Two of these stand on a valve motor's bracket and hold up the plastic cap above it, 18 mm either side of the valve's axis. Take the bracket's upper face as datum.

The bracket is 1.5 mm sheet with a 3.4 mm hole at each place, open to a screwdriver from below. The cap's underside is at 38.5 mm. Its floor is 3 mm thick there, with a hole that tapers from 5.3 mm at the top to 5.2 below, and a flat seat 7.3 mm across on top, reached from above. The cap must not creep loose under its fastening.

The valve's housing reaches 13.3 mm from the axis. When the valve jams, the motor puts 0.8 N m between cap and bracket; assume that the pair takes it all. Titrant may drip on the posts. We build 3,000 valves a year, so 6,000 pieces.

Dripping titrant rules out plated steel, and a plain round post is lathe work: 7 mm bright bar of free-cutting 303 stainless. The bar's own surface stays as it is. At 18 mm from the axis, a 7 mm post clears the valve's housing by 1.2 mm.

The shoulder is at 38.5 mm and carries the cap. Above it a 5 mm spigot passes through the cap's floor and ends flush with its upper face, 3 mm higher. The upper screw therefore tightens on steel, and the plastic isn't crushed as it creeps.

Each end is tapped M3, 7.5 mm deep, for a 6 mm screw. The upper one needs a flanged head, 6.9 mm across, which fits the 7.3 mm seat and laps 0.8 mm over the cap all round. A plain button head of 5.7 mm would lap only 0.2 mm over the 5.3 mm hole, and the cap could pull off.

A jam puts 0.8 / 0.036 = 22 N sideways on each post. As a cantilever 38.5 mm long, with the tapped hole taken off, that is 26 MPa at the foot, far below what 303 bears.

The model, in build123d:

```python
"""Valve post. The cap lies on its shoulder; its spigot goes through the cap and takes the screw's load."""

import math
from build123d import *

DRAFT = 1
SHEET = 1.5
SHORT_TOP = 121
CAP_SUNK, CAP_THICK, CAP_FLOOR = 0.5, 2, 3
SHORT_CAP_Z = SHORT_TOP - CAP_SUNK
GEARMOTOR_Z = 78.5
POST_D = 7
POST_SPIGOT = 5
POST_TAP = 7.5
UP = (Align.CENTER, Align.CENTER, Align.MIN)
CUT = Mode.SUBTRACT


def lean(high, angle=DRAFT):
    return high * math.tan(math.radians(angle))


def peg(d, z0, z1, draft=0, mode=Mode.ADD):
    """A round post or hole, d across at z0, that narrows by draft toward z1."""
    radii = [d / 2, d / 2 - lean(abs(z1 - z0), draft)][:: 1 if z1 > z0 else -1]
    with Locations((0, 0, min(z0, z1))):
        if draft:
            Cone(*radii, abs(z1 - z0), align=UP, mode=mode)
        else:
            Cylinder(d / 2, abs(z1 - z0), align=UP, mode=mode)


def drilled(d, z, depth, way=-1, point=140):
    """A blind hole from the face at z, with the drill's point."""
    peg(d, z, z + way * depth, mode=CUT)
    with Locations(Pos(0, 0, z + way * depth) * Rot(90 - 90 * way, 0, 0)):
        Cone(d / 2, 0, lean(d / 2, 90 - point / 2), align=UP, mode=CUT)


def outline(points, plane=Plane.XY):
    """A polygon; a third number rounds that corner."""
    with BuildSketch(plane) as sketch:
        Polygon(*(p[:2] for p in points), align=None)
        for x, y, radius in (p for p in points if len(p) == 3):
            fillet(sketch.vertices().sort_by_distance((x, y, 0))[0], radius)
    return sketch.sketch


def turned(points, mode=Mode.ADD):
    """Revolves a half section of (radius, z) points about z."""
    revolve(outline(points, Plane.XZ), Axis.Z, mode=mode)


def tapped(d, pitch, z, depth, way=-1):
    """A blind tapped hole from the face at z: the thread, and the tap drill below it."""
    peg(d, z, z + way * depth, mode=CUT)
    drilled(d - pitch, z, depth + 2 * pitch, way)


POST_Z = GEARMOTOR_Z + SHEET
POST_LONG = SHORT_CAP_Z - CAP_THICK - POST_Z

r, s, top = POST_D / 2, POST_SPIGOT / 2, POST_LONG + CAP_FLOOR
with BuildPart() as part:
    turned([(0, 0), (r - 0.3, 0), (r, 0.3), (r, POST_LONG), (s, POST_LONG), (s, top - 0.4), (s - 0.4, top), (0, top)])
    tapped(3, 0.5, 0, POST_TAP, 1)
    tapped(3, 0.5, top, POST_TAP)

result = part.part
```
